- Covers the circuit board of a motor's signal module and holds the cable's plug. Datum: the module's underside (z = 0) and its swivel axis, y rearward.
- Base below: outline 28 × 74, R4, from y = −14 to 60. A 2 mm foam gasket lies on it at z = 4.
- Board: 22 × 68 × 1.6, top at z = 13.6, resting on four posts at x = ±7.8, y = −8 and 34.5. M2.5 × 16 screws come up through them and end at z = 18.7.
- RJ45 socket on the board: 16 wide, 13.5 high, mouth at y = 63.5, with a soft seal round it that needs a gap of 1 mm.
- The sealed plug bears on a flat face at y = 64. It latches on a collar 22.6 wide, in side grooves 1.5 wide and 0.9 deep, 2 mm from that face.
- Top no higher than z = 50.
- Splash, about 100 °C, screening needed. 10,000 a year.

Plastic would need plating to screen the board, so the hood is die cast in zinc, which also fills 2 mm walls and carries M2.5 threads.

Its top lies at z = 35, which leaves 5.4 mm over the socket. Four solid seats reach down from the roof to z = 13.6. The screws clamp the board between these seats and the base's posts, with 5.1 mm of thread. So the board, not the rim, sets the hood's height. The rim stops at z = 5.35, where the foam is squeezed from 2 to 1.35 mm and takes up the board's tolerance.

The collar round the socket is formed by a slide in the die. Its bore is then milled straight to 18 × 15.5 mm, because draft would leave the seal's 1 mm gap uneven. The catch grooves are milled too and leave 1.4 mm of wall. The collar's nose slopes to spread the plug's latches. The upper edge has a 2.5 mm bevel.

The model, in FreeCAD:

```python
"""Module hood."""

import math

import FreeCAD as App
import Part
from FreeCAD import Vector

DRAFT_OUT = 1
DRAFT_IN = 2
MODULE_W, MODULE_L, MODULE_H, MODULE_R, MODULE_WALL, MODULE_BEVEL = 28, 74, 35, 4, 2, 2.5
MODULE_MID = (MODULE_L - MODULE_W) / 2
MODULE_REAR = MODULE_L - MODULE_W / 2
BASE_T = 4
FOAM_GAP = 1.35
RIM_Z = BASE_T + FOAM_GAP
BOARD_T = 1.6
BOARD_Z = 12
BOARD_SCREWS = [(x, y) for y in (-8, 34.5) for x in (-7.8, 7.8)]
BOARD_POST_D = 6
COLLAR_L, COLLAR_WALL, JACK_ROOM, JACK_R = 4, 2.3, 1, 0.8
CATCH_AT, CATCH_W, CATCH_DEPTH, CATCH_LEAD = 2, 1.5, 0.9, 0.8  # grooves for the latches of the sealed plug
JACK = (16, 16, 13.5)
JACK_Z = BOARD_Z + BOARD_T + JACK[2] / 2
WINDOW, WINDOW_R = (JACK[0] + 2 * JACK_ROOM, JACK[2] + 2 * JACK_ROOM), JACK_R + JACK_ROOM
COLLAR = (WINDOW[0] + 2 * COLLAR_WALL, WINDOW[1] + 2 * COLLAR_WALL)
PITCH = {2.5: 0.45, 3: 0.5, 4: 0.7, 5: 0.8, 6: 1, 12: 1.75}
SMALL_DEPTH = 6.5


def rounded_rectangle(width, length, radius, z=0, centre=(0, 0)):
    """A closed wire at height z, centred on the given point."""
    x, y = width / 2 - radius, length / 2 - radius
    arcs = []
    for i, (u, v) in enumerate([(x, y), (-x, y), (-x, -y), (x, -y)]):
        middle = Vector(centre[0] + u, centre[1] + v, z)
        arcs.append(Part.makeCircle(radius, middle, Vector(0, 0, 1), 90 * i, 90 * i + 90))
    edges = []
    for i, arc in enumerate(arcs):
        following = arcs[(i + 1) % 4]
        start = arc.valueAt(arc.LastParameter)
        end = following.valueAt(following.FirstParameter)
        edges += [arc, Part.makeLine(start, end)]
    return Part.Wire(edges)


def drafted(width, length, corner, z0, z1, angle, centre=(0, 0), radius=0, bevel=0):
    """A prism that narrows from z0 to z1, with its far edge rounded or bevelled."""
    inset = lean(z1 - z0, angle)
    near = rounded_rectangle(width, length, corner, z0, centre)
    far = rounded_rectangle(width - 2 * inset, length - 2 * inset, corner - inset, z1, centre)
    solid = Part.makeLoft([near, far], True, True)
    if radius or bevel:
        end = min(solid.Faces, key=lambda f: abs(f.CenterOfMass.z - z1))
        if radius:
            solid = solid.makeFillet(radius, end.Edges)
        else:
            solid = solid.makeChamfer(bevel, end.Edges)
    return solid


def lean(height, angle):
    return abs(height) * math.tan(math.radians(angle))


def tap_drill(d):
    return round(d - PITCH[d], 2 if d < 3 else 1)


def drilled_depth(d, depth):
    return depth + 3 * PITCH[d]


def tapped(d, depth, x, y, z):
    """A hole of d up from z, and above it the rest of the drilled hole with its 140 degree point."""
    drill, drilled = tap_drill(d), drilled_depth(d, depth)
    thread = Part.makeCylinder(d / 2, depth + 1, Vector(x, y, z - 1))
    core = Part.makeCylinder(drill / 2, drilled, Vector(x, y, z))
    point = Part.makeCone(drill / 2, 0, lean(drill / 2, 20), Vector(x, y, z + drilled))
    return thread.multiFuse([core, point])


# Origin at the collar's mouth, z into the module
COLLAR_MOUTH = App.Placement(
    Vector(0, MODULE_REAR + COLLAR_L, JACK_Z), App.Rotation(Vector(1, 0, 0), 90)
).toMatrix()


def module_hood_casting():
    inside = drafted(
        MODULE_W - 2 * MODULE_WALL, MODULE_L - 2 * MODULE_WALL, max(MODULE_R - MODULE_WALL, 1),
        RIM_Z, MODULE_H - MODULE_WALL - 0.5, DRAFT_IN, (0, MODULE_MID), radius=0.8,
    )
    for x, y in BOARD_SCREWS:
        length = BOARD_POST_D * (3 if y < 0 else 1)
        centre = (x + math.copysign(BOARD_POST_D, x), y - BOARD_POST_D * (y < 0))
        seat = drafted(3 * BOARD_POST_D, length, 2.8, MODULE_H, BOARD_Z + BOARD_T, DRAFT_OUT, centre)
        inside = inside.cut(seat)

    body = drafted(
        MODULE_W, MODULE_L, MODULE_R, RIM_Z, MODULE_H, DRAFT_IN, (0, MODULE_MID), bevel=MODULE_BEVEL
    )
    # The collar: its nose leads the plug's latches in, and its flat face takes the plug's gasket
    collar = drafted(*COLLAR, 3, CATCH_LEAD, COLLAR_L + MODULE_WALL, -DRAFT_IN)
    nose = drafted(*COLLAR, 3, CATCH_LEAD, 0, 35)
    body = body.multiFuse([collar.transformed(COLLAR_MOUTH), nose.transformed(COLLAR_MOUTH)])
    return body.removeSplitter().cut(inside)


part = module_hood_casting()
for x, y in BOARD_SCREWS:
    part = part.cut(tapped(2.5, SMALL_DEPTH, x, y, BOARD_Z + BOARD_T))

# Straight bore for the socket's seal, and a catch groove in each side of the collar
window = Part.Face(rounded_rectangle(*WINDOW, WINDOW_R))
bore = window.extrude(Vector(0, 0, COLLAR_L + 2 * MODULE_WALL))
part = part.cut(bore.transformed(COLLAR_MOUTH))
for side in (-1, 1):
    x = side * (COLLAR[0] / 2 + CATCH_DEPTH)
    corner = Vector(
        x - 2 * CATCH_DEPTH,
        MODULE_REAR + COLLAR_L - CATCH_AT - CATCH_W,
        JACK_Z - MODULE_H / 2,
    )
    part = part.cut(Part.makeBox(4 * CATCH_DEPTH, CATCH_W, MODULE_H, corner))

result = part.removeSplitter()
Part.show(result)
```
